- Function: shelf for two vane pumps in a steel stand.
- Datum: x = 0 midway between the pumps, y = 0 at their inlets.
- Pumps: 200 kg each, with feet at x = ±105 and ±345, y = -200 and 480 mm. M10 bolts, 25 mm long, come from below into threads 18 mm deep.
- Stand: two rails along x, 80 mm wide, centred at y = -450 and 290 mm; the shelf is welded to them. Legs leave 840 mm free, from x = -432 to 408 mm.
- Two 50 mm square posts for a 7 kg oil filter are welded on at x = 0, y = -135 and 175 mm.
- Oil drips and steady vibration.
- 3 a year.

The pumps' rear feet stand 150 mm beyond the rear rail, so the shelf has to reach out past it. I make it one S235 plate, 820 x 1,010 x 10 mm. It fits between the legs with 10 mm at either side and laps the front rail by 20 mm.

Half the pumps' weight on the overhang gives 1,960 N x 150 mm = 0.29 kN m. Over 820 x 10² / 6 = 13,700 mm³ that is 21 MPa, so no ribs are needed.

The 10 mm thickness also suits the bolts: 15 mm of their 25 enter the feet. All eight holes lie clear of the rails, so a spanner reaches them from below. They are 11 mm, which takes up errors in the pumps' feet. The laser cuts outline and holes together, and the posts are welded straight on.

CAD program (CadQuery, mm):

```python
"""Pump bed. The brief's datum, midway between the pumps at their inlets, lies here at x = 2411.7, y = -1300; the underside is z = 0."""

from math import cos, radians, sin
import cadquery as cq

MAIN_ANGLE = -30
TRAP_R = 2600
BOOSTER_X, BOOSTER_Y = TRAP_R * cos(radians(MAIN_ANGLE)), TRAP_R * sin(radians(MAIN_ANGLE))
PUMP_BED_X, PUMP_BED_Y, PUMP_BED_T = (1990, 2810), (-1730, -720), 10
PUMP_PITCH = 450
PUMP_INLET_X = 65
PUMP_X = (BOOSTER_X - PUMP_INLET_X, BOOSTER_X - PUMP_INLET_X + PUMP_PITCH)
PUMP_FEET = [(x, y) for x in (-120, 120) for y in (-200, 480)]
CLEAR = {5: 5.5, 6: 6.6, 8: 9, 10: 11, 12: 13.5, 16: 17.5, 20: 22}

bed = (
    cq.Workplane("XY")
    .moveTo(sum(PUMP_BED_X) / 2, sum(PUMP_BED_Y) / 2)
    .rect(PUMP_BED_X[1] - PUMP_BED_X[0], PUMP_BED_Y[1] - PUMP_BED_Y[0])
    .extrude(PUMP_BED_T)
)
bores = (
    cq.Workplane("XY")
    .pushPoints([(x + dx, BOOSTER_Y + dy) for x in PUMP_X for dx, dy in PUMP_FEET])
    .circle(CLEAR[10] / 2)
    .extrude(PUMP_BED_T)
)

result = bed.cut(bores)
```
